A laser scanner of 0.9 kg has to stand level at the front of a mobile robot's chassis. Design what it stands on.

Datum is the scanner's vertical axis, with y to the rear. The scanner is 92 mm across and has three M4 threads in its base on a 60 mm circle, one of them straight behind the axis. The chassis offers three M4 threads: at x = ±54, y = 8, and at x = 0, y = 62. Sleeves 6 mm high and 8 mm across stand on them.

The chassis ends 18 mm ahead of the axis. A curved cover closes the front, 63 mm ahead of the axis on the middle line and 36 mm ahead at 79 mm to either side. Visitors can see in here, and bright metal would catch the eye. The robot rolls over door sills of 8 mm. We build 37 a year.

The scanner's threads face down and the chassis threads face up, so a flat plate between the two patterns does it. I cut it by laser from 4 mm 6061, with no bends, and coat it black because it can be seen.

All six holes are 4.5 mm. The scanner is screwed on from below first. The 6 mm under the plate leaves room for those screw heads. The three outer holes lie clear of the 92 mm body, so a key reaches their screws from above with the scanner in place.

The outline follows the holes: 126 mm wide, from 30 mm ahead of the axis to 72 behind, with 9 mm or more from any hole's centre to the edge and corners rounded to 6. The scanner's weight falls 8 mm ahead of the front feet, which puts only 9 N × 8/54 = 1.3 N of pull on the rear screw.

The part in build123d (millimetres):

```python
"""Scanner plate."""

import math
from build123d import *

CLEAR = {3: 3.4, 4: 4.5, 5: 5.5, 6: 6.6, 8: 9.0}
UP = (0, 0, 1)


def polar(r, angle):
    return r * math.cos(math.radians(angle)), r * math.sin(math.radians(angle))


def circle(d, count, start=45):
    return [polar(d / 2, start + 360 * k / count) for k in range(count)]


def at_z(z, spots):
    return [(x, y, z) for x, y in spots]


SCANNER_FEET = [(54, 8), (-54, 8), (0, 62)]
SCANNER_HOLES = circle(60, 3, 90)
SCANNER_PLATE_T = 4
BASE_ALIGN = (Align.CENTER, Align.CENTER, Align.MIN)
CUT = Mode.SUBTRACT


def rods(d, spots, way, length, mode=Mode.ADD):
    with Locations(*[Plane(spot, z_dir=way) for spot in spots]):
        Cylinder(d / 2, length, align=BASE_ALIGN, mode=mode)


def holes(d, spots, way, depth):
    rods(d, spots, way, depth, CUT)


def rounded_outline(points, radius):
    with BuildSketch() as outline:
        Polygon(*points, align=None)
        fillet(outline.vertices(), radius)
    return outline.sketch


def symmetric(half):
    return half + [(-x, y) for x, y in half[::-1]]


def through(d, spots, thickness):
    holes(d, at_z(0, spots), UP, thickness)


with BuildPart() as plate:
    extrude(rounded_outline(symmetric([(30, -30), (63, -2), (63, 18), (12, 72)]), 6), SCANNER_PLATE_T)
    through(CLEAR[4], SCANNER_FEET + SCANNER_HOLES, SCANNER_PLATE_T)

result = plate.part
```
